The left end of a grill's control panel has to close the panel's side, fix it to the firebox and hold two shelf pins.

Positions are forward of the grill's centre and up from its mounting face.

- The panel is 1.21 mm stainless, ending 246 mm left of centre. Its outside runs through 259.5/44, 259.5/81.5, 200.5/140.5, 211.5/179 and 201.5/189. This piece is welded inside it, flush with its end.
- The firebox wall leans 18° forward as it rises and is 152 forward at 64 up. A 0.91 mm shield lies on it.
- M5 screws, 234 left of centre: one at 64 up, from the front into the wall; one at 152 up, from inside the firebox, where no hand can hold a nut.
- Shelf pins, 4.76 mm: at 243.5/63 and 181.5/77.5. They only steady a shelf.
- Visible, outdoors. 2,000 a year.

Stainless 304 at 1.21 mm matches the panel, so weld and polish blend at the visible corner. The side plate follows the inside of the panel's outline and ends flush with it.

Along the firebox a 22 mm flange turns inward, toward the grill's centre, and lies on the shield at the wall's 18° lean. It is 118 mm long, enough for both screws with about 12 mm beyond the upper and 14 mm beyond the lower. At 234 mm from centre the screws sit clear of the bend.

The two screw holes differ. The lower is a 6 mm clearance hole. The upper is 6.4 mm and takes a clinch nut, so the screw from inside the firebox finds a thread that can't turn or drop.

Two 5.06 mm holes locate the shelf pins for welding. The blank and its holes are laser cut, the flange is one press-brake bend, and the piece is tumbled and polished.

The model, in CadQuery:

```python
"""Panel end left."""

from math import cos, radians, sin, tan
import cadquery as cq

THIN = 0.91
SHEET = 1.21
BEND_R = 1.6
FLOOR_Z = 8
FLOOR_FRONT = -134
FRONT_LEAN = 18
PANEL_X, PANEL_END_FLANGE = 246, 22
PANEL_LINE = [(-259.5, 44), (-259.5, 81.5), (-200.5, 140.5), (-211.5, 179), (-201.5, 189)]
SHELF_PINS, SHELF_PIN_D = [(-243.5, 63), (-181.5, 77.5)], 4.76
PANEL_SCREW_X = 234
PANEL_SCREW_Z = (64, 152)


def lean(angle):
    return tan(radians(angle))


def front_y(z):
    return FLOOR_FRONT - (z - FLOOR_Z) * lean(FRONT_LEAN)


def on_front(x, z):
    """On the outside of the firebox's front wall, Z outward."""
    a = radians(FRONT_LEAN)
    return cq.Plane(origin=(x, front_y(z), z), xDir=(1, 0, 0), normal=(0, -cos(a), -sin(a)))


def inner_line(points, t):
    """The other face of a sheet that lies to the right of a line of bends."""
    points = [cq.Vector(*p) for p in points]
    ways = [(b - a).normalized() for a, b in zip(points, points[1:])]
    normals = [cq.Vector(w.y, -w.x) for w in (ways[0], *ways, ways[-1])]
    inner = [p + (a + b) * (t / (1 + a.dot(b))) for p, a, b in zip(points, normals, normals[1:])]
    return [(p.x, p.y) for p in inner]


def make_panel_end_left():
    top, bottom = PANEL_SCREW_Z[1] + 14, PANEL_LINE[0][1]
    edge = THIN + BEND_R + SHEET
    plate_top = PANEL_LINE[-1][1] - 2
    back = [(front_y(z) - edge / cos(radians(FRONT_LEAN)), z) for z in (plate_top, bottom)]

    # End plate, fitted inside the control panel
    line = inner_line(PANEL_LINE, SHEET)
    lip_y, lip_z = line[-1]
    # the panel's top lip slopes at 45 degrees
    outline = [*line[:-1], (lip_y - (lip_z - plate_top), plate_top), *back]
    end = cq.Workplane("YZ", origin=(-PANEL_X, 0, 0)).polyline(outline).close().extrude(SHEET)
    for corner, radius in ((1, BEND_R), (2, BEND_R + SHEET), (3, BEND_R)):
        place = (-PANEL_X + SHEET / 2, *line[corner])
        end = end.edges("|X").edges(cq.selectors.NearestToPointSelector(place)).fillet(radius)

    # Flange along the firebox's front wall
    bend = BEND_R + SHEET
    flange = (
        cq.Workplane(on_front(0, (top + bottom) / 2 + 2))
        .workplane(offset=THIN)
        .transformed(rotate=(90, 0, 0))
        .moveTo(-PANEL_X + PANEL_END_FLANGE, 0)
        .lineTo(-PANEL_X + bend, 0)
        .tangentArcPoint((-PANEL_X, bend), relative=False)
        .lineTo(-PANEL_X, 10)
        .lineTo(-PANEL_X + SHEET, 10)
        .lineTo(-PANEL_X + SHEET, bend)
        .tangentArcPoint((-PANEL_X + bend, SHEET), relative=False)
        .lineTo(-PANEL_X + PANEL_END_FLANGE, SHEET)
        .close()
        .extrude((top - bottom - 4) / 2, both=True)
    )
    end = end.union(flange)

    # Panel screws
    for z, d in zip(PANEL_SCREW_Z, (6, 6.4)):
        end = end.cut(cq.Workplane(on_front(-PANEL_SCREW_X, z)).circle(d / 2).extrude(4, both=True))

    # Shelf pins
    pins = (
        cq.Workplane("YZ", origin=(-PANEL_X, 0, 0))
        .pushPoints(SHELF_PINS)
        .circle(SHELF_PIN_D / 2 + 0.15)
        .extrude(3, both=True)
    )
    return end.cut(pins)


result = make_panel_end_left()
```
